Four flexible posts carry the floating shell of a robotic mower. This part is the top of a post: it joins a rubber column to a rubber socket in the shell.

Measure from the column's top face, upward. The column is 12 mm across and has a central hole 4.5 mm wide and 5 mm deep; the joint there is permanent. The shell's socket takes a 10 mm ball centred at 14 mm, through a mouth of 7.6 mm, and the post tilts up to about 25° in it.

A rubber boot must be held as well. Its cuff, 11.4 mm inside and 2 mm high, grips just above the column, and its end wall, with a 7 mm hole, lies on top of whatever it grips.

The ball sees 10 N sideways in a collision and about 16 N upward when the shell is lifted. Damp, down to frost. 80,000 a year.

A tough part that is pushed through a tight rubber mouth and bent often suits PA6, injection moulded.

From the bottom up: a spigot 4.4 mm across and 5 mm long leaves a glue line of 0.05 mm in the column. A collar 12 mm across and 2 mm thick covers the column's end and stretches the boot's cuff by about 0.6 mm; its flat top seats the boot's end wall.

Above it the stem tapers to 4.2 mm. That leaves 1.7 mm all round in the socket's mouth for the tilt. The lever from the ball to the thin end of the taper is 10.6 mm, so 10 N bends it with 106 N mm. On 7.3 mm³ that is 15 MPa. The spigot's root, 14 mm from the ball, sees at most 140 / 8.4 = 17 MPa. Damp PA6 bears both.

A solid 10 mm ball would sink as it cools and lose its shape, so a 4.4 mm core enters from the top to 2.5 mm below its centre.

The part in build123d (millimetres):

```python
"""Post head. The column's top face lies at z = 26; z points up."""

import math
from build123d import *

CUT = Mode.SUBTRACT
SPIGOT_D = 4.5
SPIGOT_L = 5
NECK_TOP, BALL_D, BALL_HEIGHT, COLLAR_D, COLLAR_T = 26, 10, 40, 12, 2
GLUE_LINE = 0.05


def slope(degrees):
    return math.tan(math.radians(degrees))


def peg(x, y, d, tip, root, draft=1):
    """A round boss or core pin along z; d is its size at the tip."""
    plane, r = Plane((x, y, tip), x_dir=(1, 0, 0), z_dir=(0, 0, root - tip)), d / 2
    return Solid.make_cone(r, r + abs(root - tip) * slope(draft), abs(root - tip), plane) if draft else Solid.make_cylinder(r, abs(root - tip), plane)


def turned(*profile):
    """A profile of radius, z revolved about z."""
    return Solid.revolve(Face(Wire.make_polygon([(r, 0, z) for r, z in profile])), 360, Axis.Z)


def ball_core():
    return peg(0, 0, 4.4, BALL_HEIGHT - 2.5, BALL_HEIGHT + 30)


r, top = SPIGOT_D / 2 - GLUE_LINE, NECK_TOP + COLLAR_T
with BuildPart() as p:
    add(turned((0, NECK_TOP - SPIGOT_L), (r - 0.4, NECK_TOP - SPIGOT_L), (r, NECK_TOP - SPIGOT_L + 0.6), (r, NECK_TOP), (COLLAR_D / 2 - 0.1, NECK_TOP), (COLLAR_D / 2 + 0.03, NECK_TOP + 0.4),
               (COLLAR_D / 2 + 0.03, top), (2.9, top), (2.1, top + 1.4), (2.1, BALL_HEIGHT), (0, BALL_HEIGHT)))
    with Locations((0, 0, BALL_HEIGHT)):
        Sphere(BALL_D / 2, rotation=(0, 0, 90))
    add(ball_core(), mode=CUT)

result = p.part
```
